A robot's carriage runs on two profile rails along a welded steel box beam, whose wall is 10 mm. Design the seat that lifts one rail off the beam.

1. Datum: left end, rail's axis, beam's top face; mm. The beam is 3,500 long, and its side lies at y -30, with an outer corner radius of 12 between the two.
2. The rail is 34 wide and 3,440 long, from x 10. It takes 43 M8 x 30 screws, every 80 from x 70, with 17 of rail under each head.
3. The rail's inner side bears on a separate steel strip, 7.5 wide and 5 high, which is welded on from y 17 outward along its back.
4. Each guide block presses or lifts with up to 8 kN.
5. The seat must be true after the beam has been welded; the grinder takes 4 m.
6. 160 pieces a year.

The beam's own wall can't serve as the seat: grinding would thin it, and an M8 x 30 screw reaches 13 mm below the rail, more than the wall's 10. So I weld on a bright flat of S235, 60 x 20, sawn to the beam's full length.

The 60 mm comes from the rail's surroundings. Beyond the rail's side at 17, the strip takes 7.5, and 5.5 remains for the weld along its back. The other edge ends level with the beam's side. The beam's rounded corner leaves a groove under it for the weld, and the flat below the pad reaches to y -18, just past the rail's side at -17.

After welding, the rail's side of the top is ground down by 0.5 to 19.5. The land under the strip is left at 20, since the strip is already on it. The 43 threads are drilled and tapped after grinding, so they follow the finished seat. By then the beam's wall closes the holes from below, so the threads can't go right through, as the program shows them. The 6.8 drill goes through the pad's 19.5, with only its point in the wall, and the thread is cut 15 deep: enough for the screw's 13, with 4.5 left for the tap's lead.

CAD program (CadQuery, mm):

```python
"""Rail pad."""

import cadquery as cq

FACE_STOCK = 0.5  # ground off the rail's seat after welding, as no mill here takes a whole beam
BEAM_L = 3500
PAD_W, PAD_T = 60, 20 - FACE_STOCK
GUIDE = {
    35: dict(w=34, m=8, length=3440, first=60, pitch=80),
}


def rail_holes(size):
    g = GUIDE[size]
    return range(g["first"], g["length"], g["pitch"])


Y_RAIL_X = (BEAM_L - rail_holes(35)[0] - rail_holes(35)[-1]) / 2


def make_rail_pad():
    """One bar, as long as the beam; under the rail's shoulder, toward the other rail, it stays as drawn."""
    shoulder = GUIDE[35]["w"] / 2
    return (
        cq.Workplane("YZ")
        .polyline([
            (-PAD_W / 2, 0),
            (PAD_W / 2, 0),
            (PAD_W / 2, PAD_T + FACE_STOCK),
            (shoulder, PAD_T + FACE_STOCK),
            (shoulder, PAD_T),
            (-PAD_W / 2, PAD_T),
        ])
        .close()
        .extrude(BEAM_L)
        .copyWorkplane(cq.Workplane("XY", origin=(0, 0, PAD_T)))
        .pushPoints([(Y_RAIL_X + x, 0) for x in rail_holes(35)])
        .hole(GUIDE[35]["m"], PAD_T)
    )


result = make_rail_pad()
```
